The forearm of a robot rolls 180° each way, and its 9 mm cable bundle runs along the roll axis. Just outside the bundle a hollow gear shaft and a belt pulley spin at up to 2,800 rpm. The cables twist and wander, so they need a guard that turns with the forearm.

Datum: the floor of the roomy hollow in the forearm's hub, measuring backward along the axis. Three M3 threads lie in that floor on a 39 mm circle. Round them stand the heads of twelve M4 screws, which leave a 50 mm circle free. The hub's hole is 27 mm across and 19 deep and should hold the guard straight. From 20 to 87 mm the spinning parts have a 29 mm bore. Six screw heads stand out behind the pulley, to 90 mm, and spin with it.

The guard should end past them. Small plugs must pass through it one at a time. No load but the cables' rubbing. 300 a year.

Cables will rub on this part every time the forearm rolls, so the wall should be slippery and harmless to insulation. Acetal is both, and it turns cleanly. If the free end is ever pushed across the 1 mm gap, plastic touches the spinning pulley, not metal on metal.

The outside is 26.97 mm, a close fit in the hub's 27 hole, which guides the first 19 mm. The bore is 22, so small plugs pass, and the wall is 2.5.

It reaches 96 mm back, 9 beyond the pulley and 6 beyond its screw heads, so a slack cable can't fold round the end into the drive. Both mouths are chamfered.

A flange 47 mm across and 3 thick takes three M3 cap screws, whose heads have room in the hub's hollow. Its edge clears the M4 heads round it by 1.5 mm. At 300 a year it is turned from bar; a moulding tool wouldn't pay.

The part in build123d (millimetres):

```python
"""Roll sleeve."""

import math
from collections import namedtuple
from build123d import *

FLOOR = Location()
LEAD_IN = 0.5
PLAY = 0.03  # off each made spigot
Thread = namedtuple("Thread", "pitch clear head key counterbore")
METRIC = {3: Thread(0.5, 3.4, 5.5, 2.5, 6), 4: Thread(0.7, 4.5, 7, 3, 8), 5: Thread(0.8, 5.5, 8.5, 4, 9.5), 6: Thread(1, 6.6, 10, 5, 11),
          8: Thread(1.25, 9, 13, 6, 14), 10: Thread(1.5, 11, 16, 8, 17), 12: Thread(1.75, 13.5, 18, 10, 20)}
Reducer = namedtuple("Reducer", "pilot depth flange thick body top output face bore case_screws output_screws")
ROLL_UNIT = Reducer(90, 27.5, 115, 9, 90, 17, 76, 21, 29, (12, 4, 102), (12, 4, 57))
Ring = namedtuple("Ring", "bore outside width")
WASHERS = {5: Ring(5.3, 10, 0.6), 8: Ring(8.4, 16, 1.6), 10: Ring(10.5, 20, 2)}  # captive on their screws; this part's screws have none


def point(place, *at):
    return (place * Pos(*at)).position


def polar(r, angle):
    return r * math.cos(math.radians(angle)), r * math.sin(math.radians(angle))


def circle_of(count, d, start=0.0):
    return [polar(d / 2, start + k * 360 / count) for k in range(count)]


def joined(arcs):
    """The face inside arcs (start, middle, end) that straight lines join; a sharp corner has no middle."""
    edges = []
    for (start, middle, end), after in zip(arcs, arcs[1:] + arcs[:1]):
        if middle is not None:
            edges.append(Edge.make_three_point_arc(start, middle, end))
        if (after[0] - end).length > 1e-6:
            edges.append(Edge.make_line(end, after[0]))
    face = Face(Wire(edges))
    return face if face.normal_at().Z > 0 else joined([arc[::-1] for arc in arcs[::-1]])


def outline(corners):
    """A polygon of corners (u, v) or (u, v, radius)."""
    arcs = []
    for before, corner, after in zip(corners[-1:] + corners[:-1], corners, corners[1:] + corners[:1]):
        at, r = Vector(*corner[:2]), corner[2] if len(corner) > 2 else 0
        a, b = (Vector(*before[:2]) - at).normalized(), (Vector(*after[:2]) - at).normalized()
        half = math.radians(a.get_angle(b)) / 2
        arcs.append((at + a * r / math.tan(half), at + (a + b).normalized() * (r / math.sin(half) - r), at + b * r / math.tan(half)) if r else (at, None, at))
    return joined(arcs)


def spun(profile, place=FLOOR):
    """A profile of (radius, z) or (radius, z, corner radius), revolved about the z of a place."""
    return Solid.revolve(Plane.XZ * outline(profile), 360, Axis.Z).moved(place)


class Bolts(namedtuple("Bolts", "place points m length grip sunk head through washer", defaults=(0, "ISO4762", 0, False))):
    """A set of screws. The place lies where the threads begin, its z toward the heads. grip: what they clamp;
    sunk: depth of their counterbores; through: the wall that the threads pass, if they aren't blind; washer: a captive one counts to the grip."""

    def moved(self, place):
        return self._replace(place=place * self.place)

    def places(self, z=0):
        return [self.place * Pos(u, v, z) for u, v in self.points]

    def tap_depth(self):
        return self.through or math.ceil(self.length - self.grip + 1.5 * METRIC[self.m].pitch)

    def drill_depth(self):
        return self.tap_depth() + 2 * METRIC[self.m].pitch

    def tapped(self):
        r, core, tap, drill = self.m / 2, (self.m - METRIC[self.m].pitch) / 2, self.tap_depth(), self.drill_depth()
        end = [(r, -tap - 1), (0, -tap - 1)] if self.through else [(r, -tap), (core, -tap), (core, -drill), (0, -drill - core * math.tan(math.radians(20)))]
        return [spun([(0, 0.2), (r, 0.2), *end], place) for place in self.places()]

    def seat(self):
        """The diameter of the counterbores, and the height of their floors."""
        return (WASHERS[self.m].outside + 1, self.grip - WASHERS[self.m].width) if self.washer else (METRIC[self.m].counterbore, self.grip)

    def clear(self, under=1):
        r, (wide, floor), top = METRIC[self.m].clear / 2, self.seat(), self.grip + self.sunk + 0.5
        if self.head == "ISO10642":
            mouth = [(r, self.grip - 1.12 * self.m + r), (1.12 * self.m + 0.5, top)]
        else:
            mouth = [(r, floor), (wide / 2, floor), (wide / 2, top)] if self.sunk else [(r, top)]
        return [spun([(0, -under), (r, -under), *mouth, (0, top)], place) for place in self.places()]

    def threads(self):
        return [thread(self.m, place.position, point(place, 0, 0, -self.tap_depth())) for place in self.places()]


def thread(m, start, end, male=False, pitch=None):
    return {"male": male, "d": m, "pitch": pitch or METRIC[m].pitch, "from": list(start), "to": list(end)}


def output_bolts(unit, length, grip, sunk=0, start=0.0):
    count, m, circle = unit.output_screws
    return Bolts(Pos(0, 0, unit.face), circle_of(count, circle, start), m, length, grip, sunk)


ROLL_OUTPUT_BOLTS = output_bolts(ROLL_UNIT, 25, 19)
ROLL_SLEEVE_BOLTS = Bolts(Pos(0, 0, ROLL_OUTPUT_BOLTS.grip), circle_of(3, 39), 3, 8, 3)


def broken(profile, size=LEAD_IN):
    """The profile with a chamfer on each outer square corner."""
    out = []
    for before, at, after in zip(*[[Vector(*p) for p in profile[k:] + profile[:k]] for k in (-1, 0, 1)]):
        a, b = (at - before).normalized(), (after - at).normalized()
        roomy = min((at - before).length, (after - at).length) > 2.4 * size
        out += [at - a * size, at + b * size] if a.cross(b).Z > 0.999 and at.X > 0 and roomy else [at]
    return [(round(p.X, 4), round(p.Y, 4)) for p in out]


def spigot(d):
    return (d - PLAY) / 2


def guard_tube(d, bore, length, flange, thick, collar=None):
    """A flanged tube that keeps the cables from the gears; collar: diameter and length of a thicker root."""
    root = [(spigot(collar[0]), 0), (spigot(collar[0]), collar[1]), (spigot(d), collar[1] + 4)] if collar else [(spigot(d), 0)]
    return broken([(bore / 2 + 2, -thick), (flange / 2, -thick), (flange / 2, 0), *root, (spigot(d), length - 2), (d / 2 - 0.6, length), (bore / 2 + 0.6, length), (bore / 2, length - 1.5), (bore / 2, 3 - thick)])


ROLL_SLEEVE_D = 27
ROLL_SLEEVE = guard_tube(ROLL_SLEEVE_D, 22, 96, 47, 3)
profile = ROLL_SLEEVE
cuts = ROLL_SLEEVE_BOLTS._replace(place=Rot(180, 0, 0)).clear()

with BuildPart() as piece:
    with BuildSketch(Plane.XZ):
        add(outline(profile))
    revolve(axis=Axis.Z)
    if cuts:
        add(list(cuts), mode=Mode.SUBTRACT)

result = piece.part
```
